Around the front of a warehouse robot a low wall is needed between the ground clearance of 30 mm and the plastic cover, which starts at 80 mm. It follows the edge of a steel floor plate: sides 323 mm from the centreline, a front bow of R698 that peaks 453 mm ahead of the drive axle, and R58 corners. The wheel arches begin 147 mm ahead of the axle. A soft bumper and its contact strip are glued to the outside, and the strip's 7 mm lead stub enters 273 mm right of the centre, seen from outside, 45 mm above the ground. Inside, an amplifier's cooling fins stand 191 to 303 mm ahead of the axle and need air. The wall takes knocks from pallets and feet; 1,500 a year.

To take knocks it is welded to the floor plate, so I make it of steel: 2 mm S235, laser-cut flat with all its holes and then rolled to the plate's outline. Outside, the bow comes to R700 and the corners to R60, a smooth face for the glued bumper. The band is 49.7 mm high, which leaves a 0.3 mm seam under the cover, and it ends where the wheel arches begin. Each side has two 20 mm holes, 213 and 299 mm ahead of the axle and 60 mm above the ground; on the amplifier's side they let air reach its fins. A 10 mm hole near the end of the bow passes the strip's lead.

CAD program (CadQuery, mm):

```python
"""Front skirt. The robot's front points to -y; the origin lies on the ground, below the middle of the drive axle."""

import math
import cadquery as cq

WIDTH, LENGTH = 650, 910
BOW_R, CORNER_R = 700, 60
CLEARANCE = 30
BAND_Z = 80
SEAM = 0.3
SKIRT_T, SKIRT_HOLE_D, SKIRT_HOLE_Z = 2, 20, 60
FRONT_SKIRT_HOLES = (213, 299)
BUMPER_Z = 45
EDGE_LEAD_ANGLE = 23
EDGE_LEAD_HOLE = 10
SKIRT_END = 147
BOW_Y = BOW_R - LENGTH / 2  # centre of the front bow


def plan(inset):
    """The body seen from above: straight sides, bowed ends, round corners."""
    height = BAND_Z - SEAM - CLEARANCE
    base = cq.Workplane("XY", origin=(0, 0, CLEARANCE))
    body = base.rect(WIDTH - 2 * inset, 2 * LENGTH).extrude(height)
    for end in (1, -1):
        body = body.intersect(base.center(0, end * BOW_Y).circle(BOW_R - inset).extrude(height))
    return body.edges("|Z").fillet(CORNER_R - inset)


def on_bow(angle, z):
    """A plane on the front bow, so many degrees from its middle, that looks outward."""
    a = math.radians(angle)
    return cq.Plane(
        origin=(BOW_R * math.sin(a), BOW_Y - BOW_R * math.cos(a), z),
        xDir=(math.cos(a), math.sin(a), 0),
        normal=(math.sin(a), -math.cos(a), 0),
    )


holes = FRONT_SKIRT_HOLES
lead_side = 1

front = (
    cq.Workplane("XY")
    .box(2 * WIDTH, LENGTH, 2 * BAND_Z, centered=(True, False, False))
    .translate((0, -SKIRT_END - LENGTH, 0))
)
side_holes = (
    cq.Workplane("YZ")
    .pushPoints([(-y, SKIRT_HOLE_Z) for y in holes])
    .circle(SKIRT_HOLE_D / 2)
    .extrude(WIDTH, both=True)
)
# lead of the contact strip
lead_hole = (
    cq.Workplane(on_bow(lead_side * EDGE_LEAD_ANGLE, BUMPER_Z))
    .workplane(offset=-2 * SKIRT_T)
    .circle(EDGE_LEAD_HOLE / 2)
    .extrude(2 * SKIRT_T + 1)
)

band = plan(0).cut(plan(SKIRT_T)).intersect(front).cut(side_holes).cut(lead_hole)

result = band
```
